- Job: lets the bolt of a rubber engine mount pass through a hollow chassis member and be tightened.
- Member: welded 6061-T6 aluminium tube, 40 mm wide, 80 mm high, 3 mm wall. The bolt stands upright through the middle of its width; the hole will be cut to suit the part.
- Bolt: M10, with a nut on the member's top face. The 50 mm mount bears flat against the underside.
- Loads: 8 kN of bolt clamp, plus up to 2 kN up or down from drive torque and bumps.
- Outdoors, wet and vibrating.
- 400 a year.

Without a support inside, the clamp would draw the member's 3 mm walls together and the bolt would never stay tight. A plain spacer tube takes the clamp straight from face to face. It is 80 mm long, the height of the member, and is welded in at both ends and dressed flush so that the mount and nut sit flat. That calls for 6061-T6, which welds to the member; steel would not.

The 11 mm bore gives an M10 bolt 1 mm of play. With 16 mm outside, the wall is 2.5 mm and the area 106 mm². At 8 + 2 kN the stress is 94 MPa, under the roughly 110 MPa I allow beside a weld. There is still 12 mm of the member's face on each side for the weld. It is a stock tube sawn to length, with no machining.

CAD program (CadQuery, mm):

```python
"""Snubber sleeve."""

import cadquery as cq

M10_SLEEVE = (16, 2.5)
BEAM = (40, 80, 3)


def pipe(section, start, end):
    """A round tube along z."""
    d, wall = section
    return (
        cq.Workplane("XY", origin=(0, 0, start))
        .circle(d / 2)
        .circle(d / 2 - wall)
        .extrude(end - start)
    )


section = M10_SLEEVE
length = BEAM[1]

result = pipe(section, -length, 0)
```
